Hold a small inductive sensor on the pedestal of a robot arm, so that it sees a steel bolt head passing on the turret above. The pedestal offers a vertical flat. From a datum level on its centre line, the flat has M3 threads 11 mm to each side at 8 mm up, and 4 mm to each side at 8 mm down. A slot for the sensor's lead, 5 mm wide, runs from 2 mm below the datum to 12 mm above. The sensor is 5.5 × 5.5 × 19 mm, takes one M2.5 screw and switches at up to 2 mm. The bolt head, 13 mm across flats, passes with its face 13.5 mm above the datum and its centre 17.5 mm out from the flat. Knocks from cleaning are the only load, and 200 are made a year.

The sensor's top must lie within 2 mm of the passing head and stay there after a knock. I put it 12.5 mm above the datum, which leaves a gap of 1 mm.

The bracket is a block 32 mm wide, 22 mm deep and 12.5 mm high, milled from 6061. A groove 5.7 mm wide and 5.5 mm deep runs along its top. The sensor lies in it flush and cannot turn on its single screw, and the lead runs straight back into the pedestal's slot.

Two M3 screws pass through the depth of the block, with their heads sunk 3 mm. A tab 17 mm wide and 4 mm thick reaches 13 mm down to the lower threads. Its two countersunk screws sit 16 mm below the others and keep the block from tipping. The front face also has an M3 thread.

The model, in build123d:

```python
"""Sensor bracket."""

import math
from build123d import *

PITCH = {2.5: 0.45, 3: 0.5, 4: 0.7, 5: 0.8, 6: 1, 8: 1.25}
TAP_DRILL = {2.5: 2.05, 3: 2.5, 4: 3.3, 5: 4.2, 6: 5, 8: 6.8}
CLEAR = {2.5: 2.9, 3: 3.4, 4: 4.5, 5: 5.5, 6: 6.6}
RECESS = {2.5: 5, 3: 6, 4: 7.5, 5: 9.5, 6: 11}
BRACKET_W = 32
BRACKET_DEEP = 22
BRACKET_H = 12.5
TAB_W, TAB_H, TAB_T = 17, 13, 4
FLAT_SENSOR_W = 5.5
FLAT_SENSOR_L = 19
FRONT = Rot(0, -90, 0)


def closed(edges):
    face = Face(Wire(edges))
    return face if face.normal_at().Z > 0 else -face


def rounded(*corners, bevel=False):
    """A polygon of (x, y) or (x, y, radius); with bevel the third value is a chamfer."""
    points, turns = [Vector(c[0], c[1]) for c in corners], []
    for k, (p, c) in enumerate(zip(points, corners)):
        r, u, v = c[2] if len(c) > 2 else 0, (points[k - 1] - p).normalized(), (points[(k + 1) % len(points)] - p).normalized()
        half = math.acos(max(-1, min(1, u.dot(v)))) / 2
        run = r if bevel or not r else r / math.tan(half)
        turns.append((p + u * run, p + (u + v).normalized() * (r / math.sin(half) - r) if r else p, p + v * run))
    edges = []
    for (a, m, b), after in zip(turns, turns[1:] + turns[:1]):
        if (a - b).length > 1e-6:
            edges.append(Edge.make_line(a, b) if bevel else Edge.make_three_point_arc(a, m, b))
        if (b - after[0]).length > 1e-6:
            edges.append(Edge.make_line(b, after[0]))
    return closed(edges)


def lathe(*corners):
    """A half section of (diameter, z) or (diameter, z, chamfer), to revolve about Z."""
    return Plane.XZ * rounded(*((c[0] / 2, *c[1:]) for c in corners), bevel=True)


def bit(*steps):
    """The room of a hole, from (diameter, depth) steps below z = 0."""
    return Solid.revolve(lathe((0, 0), *((d, -z) for d, z in steps), (0, -steps[-1][1])), 360, Axis.Z)


def plain(d, depth, lead=0):
    return bit((d + 2 * lead, 0), (d, lead), (d, depth)) if lead else bit((d, 0), (d, depth))


def tapped(m, depth):
    return bit((m, 0), (m, depth), (TAP_DRILL[m], depth), (TAP_DRILL[m], depth + 2 * PITCH[m]))


def recessed(m, depth, recess):
    return bit((RECESS[m], 0), (RECESS[m], recess), (CLEAR[m], recess), (CLEAR[m], depth))


def countersunk(m, depth):
    return bit((2.24 * m, 0), (CLEAR[m], (2.24 * m - CLEAR[m]) / 2), (CLEAR[m], depth))


def holes(room, *places):
    with Locations(*places):
        add(room, mode=Mode.SUBTRACT)


BLOCK_HOLES, TAB_HOLES = [(y, 8) for y in (-11, 11)], [(y, -8) for y in (-4, 4)]

with BuildPart() as bracket:
    with BuildSketch(Plane.YZ):
        add(rounded((-BRACKET_W / 2, 0, 1), (-TAB_W / 2, 0, 2.5), (-TAB_W / 2, -TAB_H, 1), (TAB_W / 2, -TAB_H, 1), (TAB_W / 2, 0, 2.5), (BRACKET_W / 2, 0, 1), (BRACKET_W / 2, BRACKET_H, 1), (-BRACKET_W / 2, BRACKET_H, 1)))
    extrude(amount=-TAB_T)
    with BuildSketch(Plane.YZ), Locations((0, BRACKET_H / 2)):
        RectangleRounded(BRACKET_W, BRACKET_H, 1)
    extrude(amount=-BRACKET_DEEP)
    with Locations((0, 0, BRACKET_H)):  # bed of the sensor
        Box(2 * BRACKET_DEEP, FLAT_SENSOR_W + 0.2, 2 * FLAT_SENSOR_W, mode=Mode.SUBTRACT)
    holes(recessed(3, BRACKET_DEEP, 3), *(Pos(-BRACKET_DEEP, y, z) * FRONT for y, z in BLOCK_HOLES))
    holes(countersunk(3, TAB_T), *(Pos(-TAB_T, y, z) * FRONT for y, z in TAB_HOLES))
    holes(tapped(3, 5), Pos(-BRACKET_DEEP, 0, 3.5) * FRONT)
    holes(plain(2.5, BRACKET_H - FLAT_SENSOR_W), Pos(-FLAT_SENSOR_L / 2, 0, BRACKET_H - FLAT_SENSOR_W))

result = bracket.part
```
